Sixty columns a year each need a bolted joint at the top, where the neck of a slewing arm is fitted and can be taken off again.

Measured from the top end of the column tube, on its axis:
- The tube is mild steel, 203.2 mm outside and 190.5 mm inside; this part stays on it for good.
- The neck's flange lies on top: 260 mm across and 12.7 mm thick, with a locating spigot of 129.94 mm, 4 mm long.
- Eight M12 × 35 screws come down through the neck's flange on a 230 mm circle, the first at 22.5°. They pass outside the tube, their axes 13.4 mm from its wall.
- A 12 mm air hose passes up the middle.
- The joint carries 3.7 kN·m of bending from any direction, reversed as the arm slews.

Under the ring, a nut 20 mm across its corners would leave only 3.4 mm for the weld round the tube, so the screws need threads in this part. The bending puts 4 × 3,700 / (8 × 0.23), about 8 kN, on the most loaded screw.

I make it a 25.4 mm thick ring of S235, turned, because every locating face is round. The screws reach 22.3 mm into it, nearly twice their diameter, and don't come out below. The threads run right through, so there are no blind holes to tap.

The outside matches the neck's flange at 260 mm. The 130 mm bore centres the neck's spigot with 0.06 mm of play and leaves ample room for the hose. Below, a spigot of 189.5 mm, 4 mm long, drops into the tube with 1 mm of play and centres the ring for welding. Turned edges have a 0.8 mm chamfer, which leads the neck in.

The part in FreeCAD (millimetres):

```python
"""Column flange."""

import math

import FreeCAD as App
import Part
from FreeCAD import Vector

EDGE = 0.8  # lead-in chamfer on turned ends and bores
COLUMN_D = 203.2
COLUMN_WALL = 6.35
FLANGE_D, FLANGE_T, FLANGE_BORE, FLANGE_BOLT_R, FLANGE_BOLT_N, SPIGOT_L = 260.35, 25.4, 130, 115, 8, 4


def circle(r, n, first=0):
    angles = [math.radians(first + 360 * k / n) for k in range(n)]
    return [Vector(r * math.cos(a), r * math.sin(a), 0) for a in angles]


FLANGE_BOLTS = circle(FLANGE_BOLT_R, FLANGE_BOLT_N, 180 / FLANGE_BOLT_N)

bore_r = FLANGE_BORE / 2
spigot_r = (COLUMN_D - 2 * COLUMN_WALL - 1) / 2
flange_r = FLANGE_D / 2

# Half section of the turned piece, outer corners chamfered
points = [
    Vector(bore_r + EDGE, 0, -SPIGOT_L),
    Vector(spigot_r - EDGE, 0, -SPIGOT_L),
    Vector(spigot_r, 0, -SPIGOT_L + EDGE),
    Vector(spigot_r, 0, 0),
    Vector(flange_r - EDGE, 0, 0),
    Vector(flange_r, 0, EDGE),
    Vector(flange_r, 0, FLANGE_T - EDGE),
    Vector(flange_r - EDGE, 0, FLANGE_T),
    Vector(bore_r + EDGE, 0, FLANGE_T),
    Vector(bore_r, 0, FLANGE_T - EDGE),
    Vector(bore_r, 0, -SPIGOT_L + EDGE),
]
section = Part.Face(Part.makePolygon(points + points[:1]))
flange = section.revolve(Vector(0, 0, 0), Vector(0, 0, 1), 360)

holes = [Part.makeCylinder(12 / 2, FLANGE_T, p) for p in FLANGE_BOLTS]
flange = flange.cut(holes)

result = flange
Part.show(result)
```
